- One of two pieces that face each other and grip a robot joint's wire harness, so that twisting beyond the clip never reaches the plugs.
- Datum: midway between two M2 threads that are 34 mm apart in a flat metal wall.
- The leads run side by side across the line of the screws, in a plane 3 mm off the wall: two power leads of 2.3 mm at +6 and +11, one data cable of 2.6 mm at -7.5.
- Leads are soft-skinned, fine-stranded, and must not be cut or nicked. They are tugged lightly each time the joint turns.
- The harness is replaced as a wear part, so the grip must open with a hand tool.
- 3,000 pieces a year.

With the leads 3 mm off the wall, each half is a bar 3 mm thick: one fills the space to the wall, and the other, turned over, closes on top. As it turns about its long axis the grooves still meet, so one shape serves for both.

Each groove has the lead's own radius, but its centre lies 0.2 mm outside the parting face. The closed pair is therefore 0.4 mm lower than the lead and flattens it by that much, which grips without a sharp tooth. The groove ends are flared by 0.5 mm so that a moving lead doesn't bend over an edge.

The bar is 39 long, just past the screws, and 4.5 wide, enough for an M2 head. Two 2.4 mm holes take the screws.

It is sintered from PA12, many to a build; the nylon is kind to the insulation, and a piece this small needs no mould at this number.

The part in build123d (millimetres):

```python
"""Harness clip. One of two like halves that are screwed to a flat wall; its grooves are shallower than the leads, flatten them, and flare at both ends.

The origin is midway between the screws in the parting face, 3 mm off the wall; x runs along the bar, y along the leads, and z into this half.
"""

import math
from build123d import *

LEAD_IN = 0.5
CLEARANCE = {2: 2.4, 2.5: 2.9, 3: 3.4}
GUARD_Y = -33
CHORD_ANGLE, CHORD_R, MOTOR_NOTCH = 150, 30, (25, -12, 2)  # only for sockets that the clip doesn't use


def polar(r, angle):
    return (r * math.cos(math.radians(angle)), r * math.sin(math.radians(angle)))


def on_chord(aside):
    x, y = polar(CHORD_R - 1, CHORD_ANGLE)
    u, v = polar(aside, CHORD_ANGLE + 90)
    return (x + u, y + v)


XT30 = (10.2, 5.2, 10, 6)
MR30 = (12, 5.2, 9, 6)
GH = {ways: (3.25 + 1.25 * ways, 4.25, 4.1, 2.3) for ways in (2, 3, 5, 6, 7)}
INLET_Y = -36
SOCKETS = {
    "power in": (XT30, (8.5, INLET_Y), None),
    "data in": (GH[6], (-10.4, INLET_Y), None),
    "power out": (XT30, (0, -17.5), 90),
    "data out": (GH[6], polar(15.5, 195), 15),
    "motor": (MR30, (32.5, MOTOR_NOTCH[2]), 270),
    "brake": (GH[3], on_chord(-15.4), CHORD_ANGLE),
    "output encoder": (GH[7], on_chord(-4.5), CHORD_ANGLE),  # six cores; the seventh way stays empty
    "motor encoder": (GH[5], on_chord(14.7), CHORD_ANGLE),
    "thermistor": (GH[2], on_chord(5.7), CHORD_ANGLE),
}
POWER_WIRE = 2.3
DATA_CABLE = 2.6
POWER_PITCH = 5
TAILS = {"power in": (SOCKETS["power in"][1][0], 3.2, 140), "data in": (-7.5, 8.5, 180)}  # first the x in the clip; the other numbers aren't used here
HARNESS = [("power in", POWER_PITCH / 2, POWER_WIRE), ("power in", -POWER_PITCH / 2, POWER_WIRE), ("data in", 0, DATA_CABLE)]
CLIP_L = 39
CLIP_W = 4.5
CLIP_T = GUARD_Y - INLET_Y
CLIP_SCREW_X = 17
CLIP_GRIP = 0.4

with BuildPart() as clip:
    Box(CLIP_L, CLIP_W, CLIP_T, align=(Align.CENTER, Align.CENTER, Align.MIN))
    with BuildSketch(Plane.XZ):
        for name, aside, d in HARNESS:
            with Locations((TAILS[name][0] + aside, -CLIP_GRIP / 2)):
                Circle(d / 2)
    extrude(amount=CLIP_W, both=True, mode=Mode.SUBTRACT)
    chamfer(clip.edges().filter_by(GeomType.CIRCLE), LEAD_IN)
    with GridLocations(2 * CLIP_SCREW_X, 0, 2, 1):
        Hole(CLEARANCE[2] / 2)

result = clip.part
```
